A small toothed-belt pulley on a robot's wrist motor has a fixed flange on one side only, so that its grooves can be milled from the other. The long belt needs guiding on that open side as well.

- The pulley is aluminium, 24.3 mm over its teeth. On the open side it ends in a spigot of 16 mm diameter and 2.5 mm length. The keyed 8 mm bore for the motor's shaft runs through the spigot, and the shaft enters from that end.
- The belt's back runs at 27.7 mm diameter.
- The part must stay on by itself, tight against the teeth, at up to 6,000 rpm with frequent reversals.
- The belt only brushes it sideways, and must not be cut or climb over it.
- Dry, under a cover.
- 3,000 a year, two in each robot.

A plain ring pressed on the spigot is enough, since the belt only leans on it. I turn it from 6061-T6 bar, the light choice for a motor that reverses all day, then tumble it and leave it bare.

Its 28.3 mm outside diameter stands 0.3 mm above the belt's back on each side. The face toward the belt falls away by 0.3 mm over its outer 1.5 mm, which leads a wandering belt back in. Thickness is 2.5 mm, the spigot's full length, for the longest grip.

The bore is 15.94 mm, an interference of 0.06. The ring and the hollow spigot share it. By the thick-ring formula their factors are 1.94 (28.3 over 16 mm) and 1.67 (16 over 8 mm), so the pressure between them is 69,000 × 0.06 / 16 / (1.94 + 1.67) = 72 MPa. The hoop stress at the ring's bore is 1.94 × 72 = 140 MPa. Together with the pressure that makes an equivalent stress of about 187 MPa, under the alloy's yield of about 275. A 0.3 mm chamfer starts the ring on the spigot.

The same pressure closes the pulley's 8 mm bore under the spigot by 8 × 2.67 × 72 / 69,000 = 0.02 mm. In a bore finished beforehand, that would use up the play of a sliding fit, and the motor's shaft might not enter. I therefore ask the pulley's designer to leave the bore at 7.9 mm, and to have it reamed to 8 mm H7 only after the ring is pressed on. The reamer needs spiral flutes, since straight ones catch in the keyway. The ring itself stays as it is.

The part in build123d (millimetres):

```python
"""Pulley flange. With it the motor's pulley guides its long belt on both edges"""

import math
from build123d import *

BELT_PITCH = 5
BELT_CORD = 0.57
FLANGE_SPIGOT, FLANGE_GRIP = (16, 2.5), 0.06  # a motor pulley's second flange is pressed on, up to the teeth; the pulley's bore is reamed after that
WRIST_TEETH = 16


def polygon(points, on=Plane.XY):
    """A sketch through points (u, v), rounded where one has a radius as well."""
    with BuildSketch(on) as sketch:
        with BuildLine():
            Polyline(*(p[:2] for p in points), close=True)
        make_face()
        for u, v, r in (p for p in points if len(p) == 3):
            fillet(sketch.vertices().sort_by_distance((u, v, 0))[0], r)
    return sketch.sketch


def turn(profile, on=Plane.XY, mode=Mode.ADD):
    """Revolves a half section (radius, height) about the plane's normal."""
    revolve(polygon(profile, Plane(on.origin, x_dir=on.x_dir, z_dir=-on.y_dir)), Axis(on.origin, on.z_dir), mode=mode)


def pulley_radius(teeth):
    return teeth * BELT_PITCH / math.tau - BELT_CORD


RING_BORE_R, RING_R = (FLANGE_SPIGOT[0] - FLANGE_GRIP) / 2, pulley_radius(WRIST_TEETH) + 2
PULLEY_RING = [(RING_BORE_R + 0.3, 0), (RING_R - 1.5, 0), (RING_R, 0.3), (RING_R, FLANGE_SPIGOT[1]), (RING_BORE_R, FLANGE_SPIGOT[1]), (RING_BORE_R, 0.3)]

with BuildPart() as flange:
    turn(PULLEY_RING)

result = flange.part
```
